- Closes the back of a webcam's head, frames its USB-C socket and gives off heat. Datum: middle of the head; x right, y up, z to the front.
- The housing's recess is an oval of 35.0 × 48.1, its floor at z -9.9 and its edge at z -11.3.
- The housing has four ledges facing forward at z -4.4, at y ±12. Their inner faces are 15.0 from the middle.
- The socket's shell, 8.94 × 3.16, stands at x 0, y -17, its mouth flush with the outside. It comes in from the front during assembly and must find its own way.
- A soft heat pad of 26 × 31, centred at y 2.2, is pressed on the inside.
- Users tug at the plug.
- No tool or screw may show.
- 100,000 a year.

With no screws allowed, the panel snaps in from behind. It is a PC-ABS moulding, 34.8 × 47.9 and 1.4 thick, with 0.1 of play all round and a 0.3 radius on its outer edge.

Four hooks, 5.6 long and about 1.2 thick at the root, reach the ledges. Each bends 0.43 on the way in: 1.5 × 1.2 × 0.43 / 5.6² = 2.5 % strain, which is acceptable for a joint that is closed once. Two slides in the mould form the undersides of the barbs.

The socket's opening is 0.15 larger a side. A collar 1.6 high stands round it on the inside and backs the socket when the plug is tugged sideways. The collar's 0.45 chamfer leads the socket in. The rest of the inner face is flat, so the heat pad touches it everywhere.

The model, in FreeCAD:

```python
"""Rear panel."""

import math
import FreeCAD as App
import Part
from FreeCAD import Vector

HEAD_W, HEAD_H, HEAD_D, END_R = 42.8, 55.9, 22.1, 21.0
END_Y = HEAD_H / 2 - END_R
BULGE = HEAD_W / 2 - END_R
FLANK_X = (END_Y**2 - BULGE**2) / (2 * BULGE)
BLEND = math.atan2(END_Y, FLANK_X)  # where the ends run into the flanks
RING_TOP = 10.8
BACK = RING_TOP - HEAD_D
DRAFT = 0.7  # hidden walls, ribs and bosses
FIT = 0.1  # play a side where a moulding locates another piece, and under a hook
REAR_T = 1.4
REAR_IN, REAR_SEAT = BACK + REAR_T, 3.9  # the floor of the rear panel's recess, and its inset there
HOOK_W, HOOK_T, BARB, BARB_L = 2.4, 1.15, 0.53, 1.0
REAR_HOOK_X, REAR_HOOK_Y, CATCH_Z = 14.9, 12.0, -4.4
USB_Y = -17.0
USB_SHELL = (8.94, 3.16)


def lean(height, degrees=DRAFT):
    return height * math.tan(math.radians(degrees))


def outline(inset=0.0):
    """The head's oval, drawn in by inset."""
    x, y = (END_R - inset) * math.cos(BLEND), END_Y + (END_R - inset) * math.sin(BLEND)
    w, h = HEAD_W / 2 - inset, HEAD_H / 2 - inset
    spots = [(x, y), (0, h), (-x, y), (-w, 0), (-x, -y), (0, -h), (x, -y), (w, 0), (x, y)]
    points = [Vector(px, py, 0) for px, py in spots]
    return Part.Wire([Part.Arc(*points[k:k + 3]).toShape() for k in (0, 2, 4, 6)])


def oval(inset=0.0):
    return Part.Face(outline(inset))


def slot(width, height, z):
    """The outline of a slot around the USB socket, at height z."""
    r = height / 2
    c = width / 2 - r
    low, high = USB_Y - r, USB_Y + r
    return Part.Wire([
        Part.LineSegment(Vector(-c, low, z), Vector(c, low, z)).toShape(),
        Part.Arc(Vector(c, low, z), Vector(c + r, USB_Y, z), Vector(c, high, z)).toShape(),
        Part.LineSegment(Vector(c, high, z), Vector(-c, high, z)).toShape(),
        Part.Arc(Vector(-c, high, z), Vector(-c - r, USB_Y, z), Vector(-c, low, z)).toShape(),
    ])


def tapered_slot(width, height, z, amount, taper):
    """A slot raised from z by amount, its walls leaning inward by taper degrees."""
    d = 2 * lean(amount, taper)
    return Part.makeLoft([slot(width, height, z), slot(width - d, height - d, z + amount)], True, True)


def hook(x, y, root, catch):
    """A snap hook from z = root, its outer face at x and its barb outward, latching at z = catch."""
    out, way = math.copysign(1, x), math.copysign(1, catch - root)
    slope, tip = lean(abs(catch - root)), catch + way * BARB_L
    section = [(slope, root), (0, catch), (BARB, catch), (BARB, catch + way * 0.15), (-0.05, tip), (-HOOK_T + 0.1, tip), (-HOOK_T, root)]
    points = [Vector(x + out * u, y - HOOK_W, z) for u, z in section]
    arm = Part.Face(Part.makePolygon(points + points[:1])).extrude(Vector(0, 2 * HOOK_W, 0))
    # the sides of the arm are drafted towards its tip
    half = HOOK_W / 2
    end = half - lean(abs(tip - root))
    sides = [Vector(x - 3, y + v, z) for v, z in ((-half, root), (half, root), (end, tip), (-end, tip))]
    return arm.common(Part.Face(Part.makePolygon(sides + sides[:1])).extrude(Vector(6, 0, 0)))


def make_rear_panel():
    panel = oval(REAR_SEAT + FIT).translated(Vector(0, 0, BACK)).extrude(Vector(0, 0, REAR_T))
    panel = panel.makeFillet(0.3, [e for e in panel.Edges if abs(e.CenterOfMass.z - BACK) < 0.01])
    # a collar backs the socket against a pull on the plug
    collar = tapered_slot(USB_SHELL[0] + 2.7, USB_SHELL[1] + 2.7, REAR_IN, 1.6, 2)
    panel = panel.fuse(collar).removeSplitter()
    panel = panel.cut(tapered_slot(USB_SHELL[0] + 0.3, USB_SHELL[1] + 0.3, BACK, 4, -DRAFT))
    top = max(panel.Faces, key=lambda f: f.CenterOfMass.z)
    mouth = min(top.Wires, key=lambda w: w.BoundBox.XLength)
    panel = panel.makeChamfer(0.45, mouth.Edges)
    hooks = [hook(sx * REAR_HOOK_X, sy * REAR_HOOK_Y, REAR_IN, CATCH_Z + FIT) for sx in (-1, 1) for sy in (-1, 1)]
    return panel.multiFuse(hooks).removeSplitter()


result = make_rear_panel()
Part.show(result)
```
